Front end of a servo motor; it carries the whole motor on the machine. Datum: mounting face, z to the rear.

- Machine: IEC 60072 FF115, flange 121 mm square, pilot 95 j6 x 3, four M8 bolts on 115, put in from behind.
- A pulley hub seats on the rotor at z = 0 and must run clear.
- Shaft seal 25 x 40 x 7, fitted from the front.
- Bearing 47 x 14, front face at z = 13. A plate clamps it with three M4 screws on 58, at 30, 150 and 270 degrees.
- Brake, 90 across, seated at z = 47, with three M4 screws on 80 at the same angles.
- Tubular housing from z = 49.5: bore 98 with an O-ring in its mouth, M4 threads at (±23.5, ±50) and (±50, ±23.5), and a 3 mm dowel standing out 2.5 at radius 55.5, 35 degrees.
- Loads: 880 N radial at the bearing, 10.2 N m from the brake.
- IP65; 1,500 a year.

The bell joins a flange, a bearing seat and a brake seat, with bolts reached from between them. Grey iron, sand cast, suits that shape at 1,500 a year, and it grows with heat much as the bearing does, so the seat stays tight.

An 89 mm neck, 33.3 mm long, parts the flange from the rear plate. A hexagon-head M8 x 25 bolt, about 30 mm long overall, goes in there. Eight 6 mm holes in the flange let a key reach the M4 screws.

Inside, the bearing's hub stands on three ribs that also take the clamp screws, and three bosses take the brake's. The neck's wall is about 6 mm, and the hollow has 2 degrees of draft.

The hub's face lies at z = 26.8, so the bearing stands 0.2 mm proud and is truly clamped. The floor inside the pilot lies at z = 1.5, clear of the pulley. Bearing seat and 97.94 mm spigot both open to the rear and are turned in one chucking.

CAD program (build123d, mm):

```python
"""Front bell."""

import math
from build123d import *

FLANGE, FLANGE_T, FLANGE_R = 121, 11.2, 22.2
BOLT_PCD, BOLT_HOLE = 115, 10
PILOT_D, PILOT_H, PILOT_BORE = 95, 3, 83
NECK_D, NECK_WAIST, NECK_L, NECK_R = 89, 87.5, 33.3, 2.5
NECK_STEP = 1.5  # where the turned faces meet the cast neck
SEAM_H, SEAM_W = 0.3, 1.2  # the casting's seam round the neck
RECESS = 1.5  # the floor inside the pilot and the seal lie so far behind the shaft's shoulder, so that a hub on it runs clear
PLATE, PLATE_T, PLATE_D = 108, 5, 124
BELL_SCREW_ACROSS, BELL_SCREW_OUT, KEY_HOLE = 23.5, 50, 6  # the hexagon key reaches each screw through the flange
PLATE_AT = FLANGE_T + NECK_L
FINS_AT = PLATE_AT + PLATE_T
SPIGOT_L, SPIGOT_PLAY, LEAD, BREAK = 6, 0.06, 0.5, 0.3  # the spigot, its play, and the usual chamfers
SEAL_D = 40
SEAL_W = 7
SEAL_STOP = 36
SEAL_SEAT = RECESS + SEAL_W + 0.5
FRONT_BEARING, FRONT_BEARING_AT = (20, 28.6, 47, 14), 13  # 6204: bore, inner ring, outside, width
CLAMP_AT = FRONT_BEARING_AT + FRONT_BEARING[3]
BELL_ROOM, BELL_FLOOR, BELL_HUB, BELL_RIB, BELL_BOSS, BELL_DRAFT = 77, 13, 59, 10, 9, 2
CLAMP_D = 68
CLAMP_T = 4
CLAMP_PCD = 58
CLAMP_BITE = 0.2  # the outer ring stands proud of its seat, so that the plate bears on it at any width within its tolerance
HUB_FACE = CLAMP_AT - CLAMP_BITE
THREE = (30, 150, 270)  # angles of the ribs and of the screws of clamp plate and brake
FRONT_BORE = 98
DOWEL_OUT = 2.5
DOWEL_PCD = 111
DOWEL_ANGLE = 35
DOWEL_HOLE = 3.2
BRAKE_AT = 47
BRAKE_D = 90
BRAKE_PCD = 80
CUP_L = 22
AIR_GAP = 0.2
ARMATURE_T = 4
DISC_T = 5
END_PLATE_T = 3.8
DISC_AT = CUP_L + AIR_GAP + ARMATURE_T
BRAKE_L = DISC_AT + DISC_T + END_PLATE_T
BELL_SCREW = (4, 16)
CLAMP_SCREW = (4, 12)
BRAKE_SCREW = (4, 45)
PITCH, CLEARANCE = {3: 0.5, 4: 0.7, 6: 1}, {3: 3.4, 4: 4.5}


def polar(diameter, angle):
    return diameter / 2 * math.cos(math.radians(angle)), diameter / 2 * math.sin(math.radians(angle))


def square(side, x=0, y=0):
    return [(x + u * side / 2, y + v * side / 2) for u, v in ((1, 1), (-1, 1), (-1, -1), (1, -1))]


def slope(angle):
    return math.tan(math.radians(angle))


def tapped(screw, grip):
    """Depths of thread and of drilled hole under a screw that passes through grip."""
    d, length = screw
    thread = math.ceil(length - grip + 2 * PITCH[d])
    return thread, thread + math.ceil(2 * PITCH[d])


BOLT_HOLES = [polar(BOLT_PCD, a) for a in range(45, 360, 90)]
BELL_HOLES = sorted(((u * a, v * b) for a, b in ((BELL_SCREW_ACROSS, BELL_SCREW_OUT), (BELL_SCREW_OUT, BELL_SCREW_ACROSS)) for u, v in square(2)), key=lambda p: math.atan2(p[1], p[0]))
CLAMP_HOLES = [polar(CLAMP_PCD, a) for a in THREE]
BRAKE_HOLES = [polar(BRAKE_PCD, a) for a in THREE]
DOWEL_SPOT = polar(DOWEL_PCD, DOWEL_ANGLE)
UP = (Align.CENTER, Align.CENTER, Align.MIN)


def section(points):
    """A half section (radius, z), to be turned about z. A third number rounds that corner."""
    with BuildSketch(Plane.XZ) as half:
        Polygon(*[p[:2] for p in points], align=None)
        for r, z, radius in [p for p in points if len(p) == 3]:
            fillet(half.vertices().sort_by_distance((r, z, 0))[0], radius)
    return half.sketch


def blind_hole(d, depth, drill=None):
    """A hole that goes down from z = 0 and ends in the drill's point; a tapped one is d across to depth[0], and drilled to depth[1]."""
    (top, bottom), r = depth if drill else (depth, depth), (drill or d) / 2
    points = [(0, 0), (d / 2, 0), (d / 2, -top), (r, -top), (r, -bottom), (0, -bottom - r / slope(59))]
    with BuildPart() as hole:
        revolve(section(list(dict.fromkeys(points))), Axis.Z)
    return hole.part


def tapped_hole(screw, grip):
    return blind_hole(screw[0], tapped(screw, grip), screw[0] - PITCH[screw[0]])


def facing(spots, z, way=1):
    """Places on the face at z, which looks to the rear (1) or to the front (-1)."""
    return [Location((x, y, z), (0 if way > 0 else 180, 0, 0)) for x, y in spots]


def neck_outline():
    """The cast neck, from the flange to the plate; it narrows to the seam of its ring core."""
    low, high, r = FLANGE_T + NECK_STEP, PLATE_AT - NECK_STEP, NECK_D / 2
    waist, middle = NECK_WAIST / 2, (low + high) / 2
    return [(r, low, NECK_R - 0.1), (waist, middle - SEAM_W / 2), (waist + SEAM_H, middle), (waist, middle + SEAM_W / 2), (r, high, NECK_R - 0.1)]


def bell_room(top):
    """The cast hollow up to top: three bosses for the brake, and the bearing's hub on three ribs."""
    grow = (top - BRAKE_AT) * slope(BELL_DRAFT)
    with BuildPart() as room:
        with BuildSketch(Plane.XY.offset(top)) as mouth:
            Circle(BELL_ROOM / 2 + grow)
            with Locations(*BRAKE_HOLES):
                Circle(BELL_BOSS / 2 - grow, mode=Mode.SUBTRACT)
            fillet(mouth.vertices().filter_by(lambda v: min(math.dist((v.X, v.Y), p) for p in BRAKE_HOLES) < BELL_BOSS), 3 + grow)
        extrude(amount=BELL_FLOOR - top, taper=BELL_DRAFT)
        with BuildSketch(Plane.XY.offset(BELL_FLOOR)) as hub:
            Circle(BELL_HUB / 2)
            with PolarLocations(BELL_ROOM / 4 + 2, len(THREE), THREE[0]):
                Rectangle(BELL_ROOM / 2 + 4, BELL_RIB + 4)
            fillet(hub.vertices().filter_by(lambda v: abs(math.hypot(v.X, v.Y) - BELL_HUB / 2) < 0.01 and v.Y), 3)
        extrude(amount=CLAMP_AT + NECK_STEP - BELL_FLOOR, taper=BELL_DRAFT, mode=Mode.SUBTRACT)
    return room.part


BELL_END = FINS_AT + SPIGOT_L
BELL_SPIGOT = FRONT_BORE - SPIGOT_PLAY
NECK_SHOULDER = NECK_D + 2 * NECK_R
SEAL_MOUTH = [(PILOT_BORE / 2, RECESS), (SEAL_D / 2 + BREAK, RECESS), (SEAL_D / 2, RECESS + 2 * LEAD), (SEAL_D / 2, SEAL_SEAT)]

step, spigot, seat = NECK_SHOULDER / 2, BELL_SPIGOT / 2, FRONT_BEARING[2] / 2
with BuildPart() as bell:
    with BuildSketch():
        RectangleRounded(FLANGE, FLANGE, FLANGE_R)
    extrude(amount=FLANGE_T)
    with BuildSketch(Plane.XY.offset(PLATE_AT)):
        Rectangle(PLATE, PLATE)
        Circle(PLATE_D / 2, mode=Mode.INTERSECT)
    extrude(amount=PLATE_T)
    revolve(section([(0, FLANGE_T), (step, FLANGE_T), (step, FLANGE_T + NECK_STEP), *neck_outline(), (step, PLATE_AT - NECK_STEP), (step, PLATE_AT), (0, PLATE_AT)]), Axis.Z)
    revolve(section([(PILOT_BORE / 2, 0), (PILOT_BORE / 2, -PILOT_H), (PILOT_D / 2 - LEAD, -PILOT_H), (PILOT_D / 2, LEAD - PILOT_H), (PILOT_D / 2, 0)]), Axis.Z)
    revolve(section([(0, FINS_AT), (spigot, FINS_AT), (spigot, BELL_END - 1), (spigot - LEAD, BELL_END), (0, BELL_END)]), Axis.Z)
    add(bell_room(BELL_END), mode=Mode.SUBTRACT)
    # recess, and seats of seal, bearing, clamp plate and brake
    revolve(section([(0, 0), (PILOT_BORE / 2, 0), *SEAL_MOUTH, (SEAL_STOP / 2, SEAL_SEAT), (SEAL_STOP / 2, FRONT_BEARING_AT),
                     (seat, FRONT_BEARING_AT), (seat, HUB_FACE - LEAD), (seat + LEAD, HUB_FACE), (CLAMP_D / 2 + 0.5, HUB_FACE), (CLAMP_D / 2 + 0.5, BRAKE_AT),
                     (BRAKE_D / 2, BRAKE_AT), (BRAKE_D / 2, BELL_END - LEAD), (BRAKE_D / 2 + LEAD, BELL_END), (0, BELL_END)]), Axis.Z, mode=Mode.SUBTRACT)
    with Locations(*BOLT_HOLES):
        Cylinder(BOLT_HOLE / 2, FLANGE_T, align=UP, mode=Mode.SUBTRACT)
    with Locations(*BELL_HOLES):
        Cylinder(KEY_HOLE / 2, FLANGE_T, align=UP, mode=Mode.SUBTRACT)
    with Locations(*facing(BELL_HOLES, PLATE_AT)):
        Cylinder(CLEARANCE[BELL_SCREW[0]] / 2, PLATE_T, align=UP, mode=Mode.SUBTRACT)
    with Locations(*facing(CLAMP_HOLES, HUB_FACE)):
        add(tapped_hole(CLAMP_SCREW, CLAMP_T + CLAMP_BITE), mode=Mode.SUBTRACT)
    with Locations(*facing(BRAKE_HOLES, BRAKE_AT)):
        add(tapped_hole(BRAKE_SCREW, BRAKE_L), mode=Mode.SUBTRACT)
    with Locations(*facing([DOWEL_SPOT], FINS_AT)):
        add(blind_hole(DOWEL_HOLE, DOWEL_OUT + 0.5), mode=Mode.SUBTRACT)

result = bell.part
```
